Job: carry a robot's forearm on the upper arm's bearing and turn it by belt. Heights are from the underside of the bearing's inner ring, up positive.

- Inner ring: 55 bore, 82 outside, 15 high; eight M5 threads on a 65 circle.
- Housing ledge round the shaft: 92 bore, underside at -8.5.
- Belt: HTD 8M, 25 wide, centred at -23.5; the ratio asks for 36 teeth.
- Over the ring, a fixed pulley with a 46 bore reaches up to 54.5.
- Forearm: socket 45 across, from 56 to its floor at 64, with six holes for M6 on a 32 circle.
- A 4 mm vacuum tube comes up the axis from a coil 66 across, whose top is at -28.
- A lid closes the space at -44.
- Load: 190 N m of tilt, 68 N m of torque. The fingertips are 1.15 m away, so stiffness counts.
- 240 a year.

The fixed pulley's bore holds the shaft to 45 mm over a 50 mm length. In C45 steel, with a 14 mm bore for the tube, 190 N m tilts it by 190,000 x 50 / (210,000 x 197,000) = 0.23 mrad, or 0.26 mm at the fingertips. Aluminium would triple that.

From the top down it has:
- a 44.85 mm end with six M6 threads;
- a 54.98 mm seat in the ring;
- a 78 mm hub that bears on the inner ring only and clears the 92 mm ledge;
- 26 mm of teeth, with a lower flange to keep the belt on.

Eight M5 screws go up through the hub into the ring. A recess 78 mm across, up to -22, houses the coil and leaves 2.55 mm under the tooth grooves.

Bearing seat and spigot are turned in one chucking so that they run true. The teeth are cut on the mill, and the shaft is nickel-plated.

The part in CadQuery (millimetres):

```python
"""Elbow shaft."""

import math
import cadquery as cq

FLANGE_Z = 830
LOWER_Z = FLANGE_Z + 78
UPPER_Z = FLANGE_Z + 148
LOWER_SEAT = 44
LOWER_BELT = 20.5
ELBOW_SOCKET = 38
SHAFT_HUB = 78
SHAFT_D = 45
SHAFT_BORE = 14
SHAFT_CIRCLE = 32
RING = dict(bore=55, outer=120, width=15, split=82, inner_circle=65, outer_circle=105, sunk=5.4)  # RU85
HTD_8M = dict(pitch=8, line=0.69, groove=5.2, depth=3.6, back=2.2, flare=8, flare_depth=1.1)
LOWER_TEETH_W = 26
LIP, LIP_T, RELIEF, BELT_LEAD = 5, 1.2, 1.3, 1.5  # a pulley's lower flange, over its tips; the run-out over it; the chamfer that leads a belt on
ELBOW_TEETH = 36
FIT = 0.02
LEAD_IN = 0.5
SLIP = 0.15
THREAD_PITCH = {3: 0.5, 4: 0.7, 5: 0.8, 6: 1, 8: 1.25, 12: 1.75}
CLEARANCE = {3: 3.4, 4: 4.5, 5: 5.5, 6: 6.6, 8: 9, 12: 13.5}
COUNTERBORE = {4: 8, 5: 9.5, 6: 11, 8: 14, 12: 20}


def polar(r, angle):
    return r * math.cos(math.radians(angle)), r * math.sin(math.radians(angle))


def bolt_circle(d, count, start=0):
    return [polar(d / 2, start + 360 * k / count) for k in range(count)]


def section(profile):
    """The (radius, z) corners of a turned section, with its chamfers."""
    points, corners = [cq.Vector(p[0] / 2, p[1]) for p in profile], []
    for k, (point, (_, _, *size)) in enumerate(zip(points, profile)):
        neighbours = (points[k - 1], points[(k + 1) % len(points)])
        corners += [point + (other - point).normalized() * size[0] for other in neighbours] if size else [point]
    return [(p.x, p.y) for p in corners]


def drilled(body, points, z, d, depth):
    """Drills down from z."""
    return body.copyWorkplane(cq.Workplane("XY", origin=(0, 0, z))).pushPoints(points).hole(d, depth)


def pitch_r(teeth, form):
    return teeth * form["pitch"] / (2 * math.pi)


def tip_d(teeth, form):
    return round(2 * (pitch_r(teeth, form) - form["line"]), 1)


def root_d(teeth, form):
    return tip_d(teeth, form) - 2 * form["depth"]


def tooth_gaps(teeth, form):
    return bolt_circle(root_d(teeth, form) + form["groove"], teeth)


def tooth_mouths(teeth, form):
    return bolt_circle(tip_d(teeth, form) + form["flare"] - 2 * form["flare_depth"], teeth)


def relieved(teeth, z, form):
    """Section points from a pulley's flange, through the relief in which the grooves run out, to where the teeth begin at z."""
    tip, neck = tip_d(teeth, form), root_d(teeth, form) - 1
    return [(tip + LIP, z - RELIEF), (neck, z - RELIEF), (neck, z), (tip, z)]


def toothed(body, teeth, z0, z1, form):
    """HTD grooves, drilled, with a milled flare in place of their tip radius"""
    body = drilled(body, tooth_gaps(teeth, form), z1, form["groove"], z1 - z0)
    return drilled(body, tooth_mouths(teeth, form), z1, form["flare"], z1 - z0)


SHAFT_POINTS = bolt_circle(SHAFT_CIRCLE, 6, 30)
RING_INNER = bolt_circle(RING["inner_circle"], 8, 22.5)
ELBOW_RIM, ELBOW_TOP = LOWER_BELT + LOWER_TEETH_W / 2 - LOWER_SEAT, UPPER_Z + ELBOW_SOCKET - LOWER_Z - LOWER_SEAT
ELBOW_TOOTHING = (ELBOW_TEETH, ELBOW_RIM - LOWER_TEETH_W, ELBOW_RIM, HTD_8M)
ELBOW_BOTTOM = ELBOW_RIM - LOWER_TEETH_W - RELIEF - LIP_T
SHAFT_GRIP = 20  # under the heads of the screws into the inner ring
ELBOW_RECESS = 78  # the room under the elbow shaft for the tube's coil


def shaft_profile(teeth, start, rim, form, recess, upper):
    bottom, tips = start - RELIEF - LIP_T, tip_d(teeth, form)
    return [(SHAFT_BORE, -SHAFT_GRIP - 2, 2), (recess, -SHAFT_GRIP - 2), (recess, bottom, LEAD_IN), (tips + LIP, bottom), *relieved(teeth, start, form),
            (tips, rim, BELT_LEAD), (SHAFT_HUB, rim), (SHAFT_HUB, 0), (RING["bore"] - FIT, 0), *upper]


ELBOW_SHAFT = shaft_profile(*ELBOW_TOOTHING, ELBOW_RECESS, [(RING["bore"] - FIT, RING["width"] - 1, LEAD_IN), (SHAFT_D - SLIP, RING["width"] - 1),
                                                            (SHAFT_D - SLIP, ELBOW_TOP, LEAD_IN), (SHAFT_BORE, ELBOW_TOP, LEAD_IN)])

shaft = cq.Workplane("XZ").polyline(section(ELBOW_SHAFT)).close().revolve(360, (0, 0, 0), (0, 1, 0))
shaft = toothed(shaft, *ELBOW_TOOTHING)

# Clearance holes for the screws into the inner ring, counterbored from below
shaft = drilled(shaft, RING_INNER, 0, CLEARANCE[5], -ELBOW_BOTTOM)
shaft = drilled(shaft, RING_INNER, -SHAFT_GRIP, COUNTERBORE[5], -ELBOW_BOTTOM - SHAFT_GRIP)

# Tapped M6 holes in the top, over their tap drillings
shaft = drilled(shaft, SHAFT_POINTS, ELBOW_TOP, 6, 13)
shaft = drilled(shaft, SHAFT_POINTS, ELBOW_TOP, 6 - THREAD_PITCH[6], 13 + 3 * THREAD_PITCH[6])

result = shaft
```
